An upright wall joins the drive end of a driverless pallet stacker to its mast and legs; 300 are needed a year. Measured from the centreline and the floor, it is welded between side walls with inner faces at ±402 mm, from 58 mm up to 814 mm, under a roof at 858 mm with 44 mm corner slopes. Behind it stand two legs, 172 to 328 mm out and 20 to 70 mm high, and the mast. The front wheels push up with 6 kN, 175 mm ahead of it. It carries an electronics plate on M6 screws at (-152, 499), (138, 499), (-152, 842), (138, 842) and (-330, 842), a 60 mm fan at (357, 770) and a draw-wire encoder on M5 screws at (104, 690) and (134, 800). A 25 mm grommet sits at (178, 745), a 38 mm one at (175, 565). Technicians must reach an oil filler at 170 mm and a grease nipple at 254 mm, both on the centreline.

The wheels' push makes a couple of 6 kN x 175 mm = 1,050 N m, which a flat plate takes easily when it is welded along its edges. I cut it from 8 mm S355 by laser. That thickness also gives the M6 screws 8 mm of thread, so nothing behind the plate needs a nut.

The outline follows the walls and the roof's slopes. At the bottom it reaches down to 20 mm and 330 mm out, to back the whole section of both legs, and then rises to the side walls' lower edge.

The service opening is 260 x 150 mm, centred 200 mm above the floor, so filler and nipple both lie inside it. Its corners have a radius of 25 mm. Four M6 threads round it take a lid. The fan blows out through seven slots 4 mm wide at 8 mm pitch, 28, 44, 52, 56, 52, 44 and 28 mm long, with no separate grille on this side. They keep fingers out: the fan sits right against the 8 mm plate, and ISO 13857 asks for only 2 mm between a slot that wide and a moving part. Three slots 10 mm wide would need 80 mm, 72 mm more than the plate gives, and would open 1,095 mm² to the air, where these open 1,190 mm².

The part in OpenSCAD (millimetres):

```openscad
// Bulkhead.

$fn = 96;

SIDES = [-1, 1];
BODY_HALF = 408;
SKIRT_T = 6;
SKIRT_LOW = 58;
SKIRT_TOP = 315;
BULKHEAD_T = 8;
GROUND_GAP = 20;
PANEL_T = 4;
PANEL_SHOULDER = 44;
DECK_Z = 862;
LEG_X = 250;
HATCH_W = 260;
HATCH_H = 150;
HATCH_Z = 200;
HATCH_LAP = 22;
MAST_Y = 400;
RAIL_D = 100;
MAST_FRONT = MAST_Y - RAIL_D / 2;
WIRE_X = 119;
WIRE_UNIT_Z = 745;
CABLE_HOLE = 25;
PACK_AT = [305, 250];
PACK_TANK_H = 215;
PACK_BLOCK_H = 70;
PLATE_BOLTS = [for (x = [-152, 138], z = [499, 842]) [x, z], [-330, 842]];
FAN_AT = [357, 770];
WIRE_LEAD_AT = [178, 745];
PACK_PORT = [-80, -10, PACK_TANK_H + PACK_BLOCK_H / 2];
HOSE_HOLE = 38;
ELBOW_REACH = 50;
HOSE_AT = [PACK_AT[0] + PACK_PORT[0] - ELBOW_REACH, SKIRT_TOP + PACK_PORT[2]];

HATCH_HOLES = [for (x = SIDES, z = SIDES)
    [x * (HATCH_W + HATCH_LAP) / 2, HATCH_Z + z * (HATCH_H - HATCH_LAP) / 2]];
FAN_HOLES = [for (k = SIDES) [FAN_AT[0] + k * 25, FAN_AT[1] + k * 25]];
WIRE_UNIT_HOLES = [for (k = SIDES) [WIRE_X + k * 15, WIRE_UNIT_Z + k * 55]];

half = BODY_HALF - SKIRT_T;
top = DECK_Z - PANEL_T;
edge = [
    [LEG_X + 80, GROUND_GAP],
    [half, SKIRT_LOW],
    [half, top - PANEL_SHOULDER],
    [half - PANEL_SHOULDER, top]
];

// The sketch plane (x, z) at y; it extrudes toward the nose.
module across(y, t) {
    translate([0, y, 0])
        rotate([90, 0, 0])
            linear_extrude(height = t)
                children();
}

module holes(d, points) {
    for (p = points)
        translate(p)
            circle(d = d);
}

module rounded_rectangle(w, h, r) {
    offset(r = r)
        square([w - 2 * r, h - 2 * r], center = true);
}

module upright_slot(length, width) {
    hull()
        for (k = SIDES)
            translate([0, k * (length - width) / 2])
                circle(d = width);
}

across(MAST_FRONT, BULKHEAD_T)
    difference() {
        polygon(concat(edge, [for (i = [len(edge) - 1 : -1 : 0]) [-edge[i][0], edge[i][1]]]));

        holes(6, PLATE_BOLTS);
        holes(4, FAN_HOLES);
        holes(5, WIRE_UNIT_HOLES);
        holes(6, HATCH_HOLES);
        holes(CABLE_HOLE, [WIRE_LEAD_AT]);
        holes(HOSE_HOLE, [HOSE_AT]);

        translate([0, HATCH_Z])
            rounded_rectangle(HATCH_W, HATCH_H, 25);

        // the fan's outlet, too narrow for a finger
        for (s = [[-24, 28], [-16, 44], [-8, 52], [0, 56], [8, 52], [16, 44], [24, 28]])
            translate([FAN_AT[0] + s[0], FAN_AT[1]])
                upright_slot(s[1], 4);
    }
```
